Yearly 200,000: the sliding button that keeps a drive tray's lever shut. One finger moves it, with 10 N at most; it returns by itself and must let the lever snap shut unaided.

Datum: the lip at the lever's tip for sideways distances, the surface the button slides on for heights, and the tray's middle plane. The lip's holding face is 0.15 mm below the surface. Above it is an eye 6.4 mm wide and 3.35 mm high. A tug on the closed tray loads the lip with 9 N.

The surface is 1.5 mm thick. It has two slots, from 4 to 12.8 mm away from the lip and from 5.2 to 7.8 mm off the middle plane, whose ends must limit the travel to 2.5 mm. Two guides stand 6 mm apart, 2.6 mm high. A lug 1.5 mm thick and 5.9 mm high, ending 12.6 mm from the lip, carries one end of a coil spring, 3.2 mm across and 10.6 mm long as fitted. The other end is yours. The tray's rim, 6 mm above the surface, passes under the button. The button's front carries on the lever's: a concave arc of 145 mm radius, lowest 30.6 mm from the lip on the lever's side and 5.3 mm above the surface, with a recess 18.6 mm wide and 1.1 mm deep. The recess needs a place for the drive's tag, 10 by 14.2 mm. UL 94 V-0.

Everything hangs on 2.5 mm of travel. The catch laps the lip by 1.6 mm, which leaves 0.9 mm to clear it. Above a 0.5 mm land the catch slopes back at 20°, so the closing lever wedges the button aside.

It is one PC-ABS V0 moulding, with the cover cored from behind. Under the cover a keel, 6 mm wide and 13.7 mm long, runs between the guides and ends in the catch. Its length keeps the button from skewing. The draft of keel and guides gives about 0.1 mm of play a side.

The keel is hollow. Its chamber holds the spring squeezed until the button is fitted, and a slot lets the lug in to take over the spring's end.

Two legs, 6.5 mm wide, go through the slots and hold with barbs. Each must bend 0.6 mm over some 7.7 mm, a strain of 1.5 × 1.7 × 0.6/7.7² = 2.6 %, once. At 5 mm long it would be over 6 %.

A rib 18 mm high stands 0.5 mm proud of the concave face for the finger.

The model, in FreeCAD:

```python
"""Latch. The lip's end lies at x = -24.6, the surface it slides on at y = 10.4, the tray's middle plane at z = 0.

Its face looks toward +y, and it slides toward -x to free the lever.
"""

from math import radians, sqrt, tan

import FreeCAD as App
import Part
from FreeCAD import Vector

HEIGHT = 25.4
DRAFT = 1
TOP = HEIGHT / 2
FACE_R, FACE_X, FACE_Y = 145, 6, 15.7
CENTRE = Vector(FACE_X, FACE_Y + FACE_R, 0)
RECESS_DEPTH, RECESS_H, RECESS_BEVEL = 1.1, 18.6, 1.4
RECESS_ENDS = ((-39.1, -38.3), (37.5, 35))  # x at the face, x at the floor
FLOOR_R = FACE_R + RECESS_DEPTH
BEZEL_Y = 16.4
BEZEL_WALL = 1.5
MOUTH_Y = 19
WELL_X, DECK_Y = -41.5, 10.4  # the latch's well
LEVER_X = (-24.6, 50.8)
RIB_T = 1.2
LATCH_X, LATCH_Y, TRAVEL = (-42.4, -25), BEZEL_Y + 0.15, 2.5
GRIP_X, GRIP_H, GRIP_PROUD = (-40.7, -39.3), 18, 0.5
TAG_X, TAG_H, TAG_DEPTH = (-36, -26), 14.2, 0.2  # pocket for the drive's tag
LEG_X, LEG_Z, LEG_Y, BARB = (-35, -28.5), (6.1, 7.8), 7, 0.6
KEEL_X = (WELL_X + TRAVEL + 0.3, LATCH_X[1])
KEEL_Z = 3
KEEL_Y = DECK_Y + 0.1
CATCH_LAP, CATCH_H, CATCH_LAND, RAMP = 1.6, 5.6, 0.5, 20
CATCH_X, BARB_Y = LEVER_X[0] + CATCH_LAP, DECK_Y - BEZEL_WALL - 0.1
COIL_D = 3.2
COIL_L = 10.6
CHAMBER_X = (KEEL_X[0] + RIB_T, KEEL_X[1] - 1.6)  # in the keel; it holds the spring squeezed until the latch is fitted
COIL_X, COIL_Y = CHAMBER_X[1] - COIL_L, DECK_Y + COIL_D / 2 + 0.15
LUG_T = 1.5
LUG_Y = 16.3


def arc_y(x, radius):
    """Where an arc about the face's centre crosses x."""
    return CENTRE.y - sqrt(radius**2 - (x - CENTRE.x) ** 2)


def block(x, z, y):
    """A drafted block: the ranges x and z hold at y[0], and it narrows toward y[1]."""
    (x0, x1), (z0, z1) = sorted(x), sorted(z)
    inset = abs(y[1] - y[0]) * tan(radians(DRAFT))
    (y0, a), (y1, b) = sorted([(y[0], 0), (y[1], inset)])
    return Part.makeWedge(
        x0 + a, y0, z0 + a, z0 + b, x0 + b,
        x1 - a, y1, z1 - a, z1 - b, x1 - b,
    )


def polygon(points):
    """The flat face within points."""
    return Part.Face(Part.makePolygon(points + points[:1]))


def prism(points, along):
    """A polygon extruded by the vector along, half of it to each side."""
    return polygon([p - along * 0.5 for p in points]).extrude(along)


def drum(radius):
    """All that lies in front of an arc about the face's centre."""
    return Part.makeCylinder(radius, 4 * HEIGHT, CENTRE - Vector(0, 0, 2 * HEIGHT))


def recess():
    """The bevelled recess that runs along lever and latch."""
    half = [(FACE_Y - RECESS_DEPTH, RECESS_H / 2 - RECESS_BEVEL), (FACE_Y + RECESS_DEPTH, RECESS_H / 2 + RECESS_BEVEL)]
    section = half + [(y, -z) for y, z in half[::-1]]
    ring = polygon([Vector(FACE_X, y, z) for y, z in section]).revolve(CENTRE, Vector(0, 0, 1), 360)
    ends = []
    for rim, floor in RECESS_ENDS:
        foot = Vector(floor, arc_y(floor, FLOOR_R), 0)
        slope = Vector(rim, arc_y(rim, FACE_R), 0) - foot
        ends.append([foot + slope * t for t in (-6, 3)])
    span = prism(ends[0] + ends[1][::-1], Vector(0, 0, 2 * HEIGHT))
    return ring.common(span)


left, right = LATCH_X
grip = block(GRIP_X, (-GRIP_H / 2, GRIP_H / 2), (arc_y(GRIP_X[1], FLOOR_R), MOUTH_Y + 7)).cut(
    drum(FACE_R - GRIP_PROUD)
)
tag = Part.makeBox(
    TAG_X[1] - TAG_X[0], 10, TAG_H, Vector(TAG_X[0], MOUTH_Y - 5, -TAG_H / 2)
).common(drum(FLOOR_R + TAG_DEPTH))

# The hollow, less the roots of the keel and the legs, which widen as it narrows
hollow_y = (LATCH_Y, MOUTH_Y + 3)
hollow = block((left + BEZEL_WALL, LEG_X[1] - 1), (BEZEL_WALL - TOP, TOP - BEZEL_WALL), hollow_y)
widen = (hollow_y[1] - hollow_y[0]) * tan(radians(DRAFT))
root = (LEG_Z[0], LEG_Z[1] + BARB + 0.3)
for x, z in (
    (KEEL_X[0], (-KEEL_Z, KEEL_Z)),
    (LEG_X[0], root),
    (LEG_X[0], (-root[1], -root[0])),
):
    hollow = hollow.cut(block((x - widen, right), (z[0] - widen, z[1] + widen), hollow_y[::-1]))
# The spring's chamber, and a slot along its roof and through its end for the lug
hollow = hollow.fuse(
    block(CHAMBER_X, (-COIL_D / 2 - 0.2, COIL_D / 2 + 0.2), (KEEL_Y, COIL_Y + COIL_D / 2 - 0.1))
)
for x, y in ((CHAMBER_X, MOUTH_Y + 3), ((KEEL_X[0] - 1, COIL_X), LUG_Y + 0.4)):
    hollow = hollow.fuse(block(x, (-LUG_T / 2 - 0.25, LUG_T / 2 + 0.25), (KEEL_Y, y)))
hollow = hollow.cut(drum(FLOOR_R + BEZEL_WALL))

latch = block(LATCH_X, (-TOP, TOP), (LATCH_Y, MOUTH_Y + 7)).cut(drum(FACE_R))
latch = latch.makeFillet(0.3, [e for e in latch.Edges if e.CenterOfMass.y > LATCH_Y + 0.01])
latch = latch.fuse(block(KEEL_X, (-KEEL_Z, KEEL_Z), (LATCH_Y, KEEL_Y)))
latch = latch.cut(recess()).cut(tag).cut(hollow).fuse(grip)

# The catch on the keel's end, and two barbed legs
nose = (CATCH_X, KEEL_Y + CATCH_LAND)
top = (nose[0] - (LATCH_Y - nose[1]) * tan(radians(RAMP)), LATCH_Y)
catch = [(right - 1, KEEL_Y), (CATCH_X, KEEL_Y), nose, top, (right - 1, LATCH_Y)]
latch = latch.fuse(prism([Vector(x, y, 0) for x, y in catch], Vector(0, 0, CATCH_H)))
barb = [(LEG_Y, -0.5), (BARB_Y - 0.4, BARB), (BARB_Y, BARB), (BARB_Y, -0.5)]
for side in (-1, 1):
    latch = latch.fuse(block(LEG_X, [side * z for z in LEG_Z], (LATCH_Y, LEG_Y)))
    latch = latch.fuse(
        prism(
            [Vector(sum(LEG_X) / 2, y, side * (LEG_Z[1] + z)) for y, z in barb],
            Vector(LEG_X[1] - LEG_X[0] - 0.6, 0, 0),
        )
    )

result = latch.removeSplitter()
Part.show(result)
```
